Job: carry ten microplates along one side of a storage rack, with a matching piece opposite. That makes 800 a year.

Plates are 127.76 long and 85.48 wide, and weigh up to 0.5 kg. Take x from the plate's centre toward the rack's mouth, and heights from the turntable. Undersides of the plates lie at 28 and every 64 above that.

The piece mounts on the rack's side wall, whose inner face is 44.5 from the rack's centreline. The wall is flat from x = -55 to 62 and free between heights of 12 and 679.

A blade 58 wide rises between the two sides to lift a plate by 4.5, then draws it out through the mouth. Plates may arrive 1.2 off centre sideways and 1.5 lengthwise. They must not creep out while the carousel starts and stops. Dry indoor air.

Ten separate shelves on each side would mean ten joints to align. One 1 mm sheet of 5052 does it: a turret punch lances ten ledges, 96 long, and turns them inward, so their pitch comes from the machine. Sheet and side wall are anodised apart, then bonded with epoxy in a jig that sets the ledges' height. Spot welds would have to come before anodising, and the lap would then hold acid that seeps out later. Half the weight of ten plates is 25 N, very little for a lap of 590 cm². A glue film of 0.1 takes as much from the play on each side given below; with the bevel that still leaves 1.46 of catch for plates 1.2 off centre.

Two sheets leave 87 between them, 0.76 of play on each side of a plate. The ledges reach 10.5 from the wall, so 68 stay open for the 58 blade.

At both ends of every ledge a tab is folded in, rising 2.5 above it. The tabs stand 131 apart, which gives a plate 1.6 each way and stops it from creeping out. The 4.5 lift clears them.

The sheet's upright edges are bevelled at 30° beside each slot, which adds about 0.8 of catch sideways. The tabs' tops are bevelled 0.8 x 1.8 to lead a plate down. Both edges are treated alike, so one part serves left and right.

The part in CadQuery (millimetres):

```python
"""Ledge sheet."""

import math
import cadquery as cq

SIDES = (-1, 1)
SLOTS = 10
SLOT_PITCH = 64
LEDGE_T = 1
LEDGE_Z, LEDGE_L, LEDGE_W = 28, 96, 10
SLOT_L, TAB_H, TAB_RISE = 131, 5, 2.5  # a plate lies between the tabs at the two ends of its ledges, 2.6 looser than on the blade
TAB_LEAD = (0.8, 1.8)  # width and height of the bevel on a tab's top
LEDGE_SHEET_W, LEDGE_SHEET_Z = 117, (13, 618)
LEAD_ANGLE, LEAD_LAND, LEAD_STOP, LEAD_TIP = 30, 0.2, 2, 0.2  # the bevel that leads a plate in, and how far its vee reaches past the sheet


def folded_tab(side, z, t=LEDGE_T):
    """A tab folded from the sheet's edge, bent at a radius of one thickness."""
    edge, inner = side * LEDGE_SHEET_W / 2, side * SLOT_L / 2
    outer, bend = inner + side * t, inner - side * t
    return (
        cq.Workplane("XY", origin=(0, 0, z))
        .moveTo(edge, 0)
        .lineTo(bend, 0)
        .tangentArcPoint((outer, -2 * t), relative=False)
        .lineTo(outer, -LEDGE_W)
        .lineTo(inner, -LEDGE_W)
        .lineTo(inner, -2 * t)
        .tangentArcPoint((bend, -t), relative=False)
        .lineTo(edge, -t)
        .close()
        .extrude(TAB_H)
    )


LEDGE_TOPS = [LEDGE_Z + k * SLOT_PITCH for k in range(SLOTS)]
LEAD_RUNS = list(zip([top + TAB_RISE + LEAD_TIP for top in LEDGE_TOPS], [top + TAB_RISE - TAB_H - LEAD_STOP for top in LEDGE_TOPS[1:]] + [LEDGE_SHEET_Z[1] + LEAD_STOP]))
LEAD_X, LEAD_W = [edge + depth / math.tan(math.radians(LEAD_ANGLE)) for edge, depth in ((LEDGE_SHEET_W / 2, LEAD_LAND + LEAD_TIP), (0, LEDGE_T + LEAD_TIP))]
TAB_BEVELS = [((side * SLOT_L / 2, top + TAB_RISE - TAB_LEAD[1]), (side * (SLOT_L / 2 + TAB_LEAD[0]), top + TAB_RISE)) for side in SIDES for top in LEDGE_TOPS]


def folded_ledge_sheet():
    """Ten ledges, lanced out and turned inward, with a tab folded in at each end of each.
    y = 0 is the face on the rack's side, z = 0 the turntable. Other pitches take another sheet."""
    roots, mid = [(0, top - LEDGE_T / 2) for top in LEDGE_TOPS], LEDGE_T / 2
    sheet = (
        cq.Workplane("XZ")
        .moveTo(0, sum(LEDGE_SHEET_Z) / 2)
        .rect(LEDGE_SHEET_W, LEDGE_SHEET_Z[1] - LEDGE_SHEET_Z[0])
        .pushPoints([(x, z - LEDGE_W / 2) for x, z in roots])
        .rect(LEDGE_L, LEDGE_W)
        .extrude(LEDGE_T)
    )
    ledges = cq.Workplane("XZ", origin=(0, -mid, 0)).pushPoints(roots).rect(LEDGE_L, LEDGE_T).extrude(LEDGE_W)
    sheet = sheet.union(ledges)
    for side in SIDES:
        for top in LEDGE_TOPS:
            sheet = sheet.union(folded_tab(side, top + TAB_RISE - TAB_H))
    return sheet


def make_ledge_sheet():
    """Both edges are bevelled, so it serves on either side of a rack."""
    sheet = folded_ledge_sheet()
    for side in SIDES:  # lead-ins, which run out round
        x = side * LEAD_X
        for low, high in LEAD_RUNS:
            vee = (
                cq.Workplane("XY", origin=(0, 0, low))
                .polyline([(x, LEAD_TIP), (x - LEAD_W, -LEDGE_T), (x + LEAD_W, -LEDGE_T)])
                .close()
                .extrude(high - low)
            )
            sheet = sheet.cut(vee)
            for z in (low, high):
                cone = cq.Solid.makeCone(LEAD_W, 0, LEDGE_T + LEAD_TIP, cq.Vector(x, -LEDGE_T, z), cq.Vector(0, 1, 0))
                sheet = sheet.cut(cq.Workplane(obj=cone))
    bevels = cq.Workplane("XZ", origin=(0, -2 * LEDGE_T, 0))  # the tabs' bevels lead a plate down
    for foot, top in TAB_BEVELS:
        bevels = bevels.polyline([foot, top, (foot[0], top[1])]).close()
    return sheet.cut(bevels.extrude(LEDGE_W))


result = make_ledge_sheet()
```
